Inside a robot's joint, a motor sits behind a strain wave gear, and this piece must centre one on the other, carry the motor shaft's front bearing and keep the gear's grease out of the motor. From the rear face of the gear's brim, plus towards the motor, the brim has a 76 mm bore, the motor case starts at +3 mm with a 73 mm bore, and the bearing, 37 mm outside and 7 mm wide, lies from −5 to +2 mm with a 37 × 4 mm shaft seal just in front of it. The gear's thin cup leaves 49 mm of room round the seal, the 66 mm winding ends at +3 mm, twelve M3 screws from 15° on and two M2 screws at 0° and 180° pass on an 84 mm circle in a 90 mm housing, and the shaft pushes with up to 190 N either way; 2,000 a year.

Centring is the main job, so the plate is turned from 6061-T6, with 0.01 mm of play on each pilot. One pilot enters the gear's brim by 1.2 mm, the other the motor case by 1.5 mm. Between them, a flange 3 mm thick and 89.7 mm across is clamped by the screws that pass through it.

The bearing would slide out of a plain seat under thrust towards the motor. It is therefore bonded into a 37.02 mm bore. Over π × 37 × 7 = 814 mm², 190 N is only 0.23 MPa. A 1 mm lip in front of it also takes the push towards the gear, and separates bearing and seal.

Both sit in a nose 41 mm across, which stays 4 mm clear of the wall of the gear's flexing cup. On the motor side a recess 68 mm wide leaves 1 mm between plate and winding.

The model, in build123d:

```python
"""Large bearing plate. Piloted in the gear's brim, it centres the motor on the gear. Its nose holds the grease seal and the front bearing, which is bonded in to take the cam's thrust both ways. z = 0 is the housing's output face; the rear face of the gear's brim lies at z = 33."""

import math
from build123d import *

sin, cos, tan = (lambda a, f=f: f(math.radians(a)) for f in (math.sin, math.cos, math.tan))
UP = (Align.CENTER, Align.CENTER, Align.MIN)


class Sizes:
    """A set of named sizes."""

    def __init__(self, **sizes):
        vars(self).update(sizes)


PILOT_PLAY, BEARING_BOND = 0.01, 0.02  # of the seats that centre a cam in its gear
LEAD_IN = 0.5
M3_CLEAR = 3.4
M2_CLEAR = 2.2
BAND_THICK = 1
SEAL_STEP = 0.8
PIN_D = 3
GEAR_FRONT = 4
SEAL_WIDTH = 4
CAM_LAND = 8
BRIM_PILOT, CASE_PILOT, BEARING_LIP = 1.2, 1.5, 1
PLATE_FLANGE, CASE_FLANGE, CASE_WALL = 3, 3.5, 3
TIE_ANGLES = (0, 180)
CLOCK_EDGE = 1.5 * PIN_D  # from the centre of the pin that clocks the motor case to the case's rim
WINDING_ROOM = 1
WASHER_HIGH = 1.5
BRAKE_SPIGOT = 1.5
MOTOR_LEAD_ANGLE, LEAD_WINDOW = 90, 6
LEAD_ROOM = 4.2
BRAKE_SCREW = 30
BRAKE_THREAD = 6
CARRIER_TOP = 13
MOTOR_READER = Sizes(angle=240, z=4.5)
BOARD_LIFT, BOARD_THICK = 10, 1.6
B6801, B6803, B6804, B6805 = (Sizes(number=number, bore=bore, d=d, width=width, ring_d=ring_d) for number, bore, d, width, ring_d in
                              ((6801, 12, 21, 5, 14.9), (6803, 17, 26, 5, 19.9), (6804, 20, 32, 7, 23.8), (6805, 25, 37, 7, 28.8)))


def joint_size(**sizes):
    """The sizes of one joint, with the stations along its axis; z = 0 is the housing's output face."""
    j = Sizes(**sizes)
    j.lip, j.seal_bore = j.d - 2 * BAND_THICK, j.socket - 2 * SEAL_STEP
    j.spline_d, j.spline_bore, j.brim_bore, j.bolt_circle = j.gear_d - 20, j.pitch_d + 0.1, j.gear_d - 14, j.gear_d - 6
    j.hub_d, j.mouth_d, j.dish_d, j.rim_d = j.gear_d - 8, j.gear_d + 2, j.spline_circle + 7, j.gear_d - 0.3
    j.shaft_d, j.tube_seat, j.liner_d, j.nave_d = j.bearing.bore, j.tail.bore, j.tube_bore + 5, j.tube_bore + 10
    j.case_d, j.case_pilot, j.cam_hub, j.collar_d = j.stator_d + 2 * CASE_WALL, j.stator_d + 3, j.shaft_d + 5, j.shaft_d + 2.5
    j.hub_bore, j.hub_flats, j.ledge_bore, j.register_d = j.shaft_d - 1, j.shaft_d - 1.8, j.case_d + 1, j.brake_d - 4
    j.z_race = GEAR_FRONT + j.spline_width
    j.z_brim = j.z_race + j.race_width
    j.z_plate = j.z_brim + j.brim
    j.z_case = j.z_plate + PLATE_FLANGE
    j.z_ledge = j.z_case + CASE_FLANGE
    j.z_ledge_back = j.z_ledge + j.ledge
    j.z_collar = j.z_case - WINDING_ROOM
    j.z_front_bearing = j.z_collar - j.bearing.width
    j.z_cam_land = j.z_front_bearing - CAM_LAND
    j.z_seal = j.z_front_bearing - BEARING_LIP
    j.z_stack = j.z_case + j.winding
    j.z_rear_bearing = j.z_stack + j.stack + j.winding + WINDING_ROOM
    j.z_brake = j.z_rear_bearing + j.bearing.width + WASHER_HIGH + BRAKE_SPIGOT
    j.z_carrier = j.z_brake + j.brake_length
    j.z_board = j.z_carrier + CARRIER_TOP + BOARD_LIFT
    j.z_posts = j.z_board + BOARD_THICK
    j.z_leads = j.z_rear_bearing - LEAD_WINDOW / 2 - 0.5
    j.screw_seat = BRAKE_SCREW - BRAKE_THREAD - j.brake_length
    j.clock_r = j.rim_d / 2 - CLOCK_EDGE
    j.keyway_r = j.clock_r + PIN_D / 2 + 0.5
    j.reader_r, j.slot_r = (j.ring_d + j.brake_d) / 4 + 1, j.ring_d / 2 - 3
    j.notch_angles = [MOTOR_LEAD_ANGLE, j.lead_angle] if j.ledge_bore < j.brake_d + 2 * LEAD_ROOM else [MOTOR_LEAD_ANGLE]  # each between two of the gear's screws
    return j


ARM_BOARD = Sizes(name="Arm", d=70, clear=26, pillar_r=24, socket_r=29, pitch=5, motor_pitch=3.5)
LARGE = joint_size(name="Large", d=100, rim=139, flat=(51, 46), corner=(52.5, 49.5), seam=104, panel=(30.5, 34),
                   socket=88, seam_screws=16, gear=20, gear_d=90, gear_screws=12, gear_screw=35, ledge=9, pitch_d=50.8, spline_width=7.5, spline_circle=62, spline_screws=16,
                   race_bore=54, race_width=18.5, brim=3, stator_d=70, stack=14, winding=5, stator_bore=51, rotor_bore=40, bearing=B6805, shaft_bore=19, seal_d=37,
                   tube_d=18, tube_bore=15, tube_press=0.05, cam_press=0.045, washer_thick=0.5, tail=B6803, brake_d=66, brake_length=16, brake_r=26.5, ring_d=40, lead_angle=MOTOR_READER.angle, board=ARM_BOARD,
                   rated=64, peak=107, motor_torque=1, motor_amps=8.4, brake_torque=1.2)


def half_section(*corners):
    """The half section of a round piece, to revolve about Z. Corners are (diameter, z) or (diameter, z, chamfer)."""
    spots, points = [Vector(c[0] / 2, 0, c[1]) for c in corners], []
    for k, (corner, spot) in enumerate(zip(corners, spots)):
        neighbours = (spots[k - 1], spots[(k + 1) % len(spots)])
        points += [spot + (other - spot).normalized() * corner[2] for other in neighbours] if len(corner) > 2 else [spot]
    return Face(Wire.make_polygon(points))


def polar(r, angle, z=0):
    return Vector(r * cos(angle), r * sin(angle), z)


def spaced(count):
    """Angles of a screw circle; 0, where an M2 screw passes, lies between two of them."""
    return [360 * (k + 0.5) / count for k in range(count)]


def around(r, angles, z=0):
    return [Pos(polar(r, a, z)) for a in angles]


j = LARGE

nose, nose_d, seat = j.z_seal - SEAL_WIDTH, j.seal_d + 4, j.bearing.d + BEARING_BOND
disc, disc_front, ring, ring_back = j.brim_bore - PILOT_PLAY, j.z_plate - BRIM_PILOT, j.case_pilot - PILOT_PLAY, j.z_case + CASE_PILOT
with BuildPart() as plate:
    revolve(half_section((j.seal_d, nose, 0.3), (nose_d, nose, 0.3), (nose_d, disc_front), (disc, disc_front, 0.3), (disc, j.z_plate), (j.rim_d, j.z_plate, 0.3), (j.rim_d, j.z_case, 0.3),
                         (ring, j.z_case), (ring, ring_back, 0.3), (j.stator_d - 2, ring_back), (j.stator_d - 2, j.z_collar), (seat, j.z_collar, LEAD_IN), (seat, j.z_front_bearing),
                         (j.bearing.d - 3, j.z_front_bearing), (j.bearing.d - 3, j.z_seal), (j.seal_d, j.z_seal)), axis=Axis.Z)
    for d, angles in ((M3_CLEAR, spaced(j.gear_screws)), (M2_CLEAR, TIE_ANGLES)):
        with Locations(around(j.bolt_circle / 2, angles, j.z_plate)):
            Cylinder(d / 2, PLATE_FLANGE, align=UP, mode=Mode.SUBTRACT)

result = plate.part
```
